A breaker's spring mechanism is built between two steel plates. One fixed post carries the intermediate gear of the motor drive and, further back, the lever that works the "charged" pointer. Positions run from the rear plate's front face toward the front, in mm.

- Rear plate: -5 to 0, hole 12.
- Front plate: 80 to 85, hole 12. It is put on last, over several posts and shafts at once.
- Pointer lever: turns by 14 degrees on a flanged bush, bore 16 and 12 long, which starts at 0.25 and needs 0.25 of end play on either side.
- Gear: turns at 6 rpm on a flanged bush, bore 12, from 67 to 74. Its hub reaches on to 79.75, so that the front plate keeps it from sliding forward.
- The teeth push the gear sideways with up to 1.6 kN, when 45 N m act on the wheel that it drives.
- Greased, under a sealed cover, -40 to +40 °C.
- 3,000 a year.

The gear runs close to the front plate, so that plate has to share the load. Held in the rear plate alone, the post would see 1,600 x 71/171 = 660 MPa at its 12 mm seat, more than C45 bears. With both plates, 1,380 N at the front end bend it under the gear with 1,380 x 11.5/167 = 95 MPa.

It is turned from 18 mm bright bar and zinc-plated. The rear seat is 0.03 mm oversize and pressed in. The front end is 0.06 mm under 12 mm, so that the plate slips over it; the same diameter carries the gear's bush.

Behind, a 15.94 mm journal takes the pointer lever. It is 12.5 mm long, which gives the bush its play between plate and shoulder. The bar's full 18 mm remains between the two bushes and keeps lever and gear in their places without spacers or clips.

CAD program (FreeCAD, mm):

```python
"""Idler post. The pointer lever runs on it too, behind its shoulder."""

import FreeCAD as App
import Part
from FreeCAD import Vector

PLAY = 0.06  # off a running shaft
TIGHT = 0.03  # on a pressed one
STUB_D = 16  # bore of the pointer lever's bush
PLATE_T = 5
PLATE_GAP = 80
FRONT_W = PLATE_GAP + PLATE_T
END_PLAY = 0.25
GEAR_W = 68
BUSH_SEATS = (23, 18, 14)
SHOULDER = 1.1  # from the gear's rear face back to the post's shoulder: the bush's flange of 1, and 0.1 of play
IDLER_PIN = 12
PIVOT_BUSH = (12, 1)  # length and flange thickness of the pointer lever's bush


def turned(*corners):
    """A solid of revolution about z, from corners (radius, z)."""
    points = [Vector(r, 0, z) for r, z in corners]
    profile = Part.Face(Part.makePolygon(points + points[:1]))
    return profile.revolve(Vector(0, 0, 0), Vector(0, 0, 1), 360)


def stepped(start, *steps, edge=0.5):
    """A chamfered shaft along z from start, through steps (diameter, end)."""
    corners, z = [], start
    for d, end in steps:
        corners += [(d / 2, z), (d / 2, end)]
        z = end
    first, last = corners[0][0], corners[-1][0]
    return turned((0, start), (first - edge, start), (first, start + edge), *corners[1:-1],
                  (last, z - edge), (last - edge, z), (0, z))


result = stepped(-PLATE_T, (IDLER_PIN + TIGHT, 0), (STUB_D - PLAY, PIVOT_BUSH[0] + 2 * END_PLAY),
                 (BUSH_SEATS[1], GEAR_W - SHOULDER), (IDLER_PIN - PLAY, FRONT_W))
Part.show(result)
```
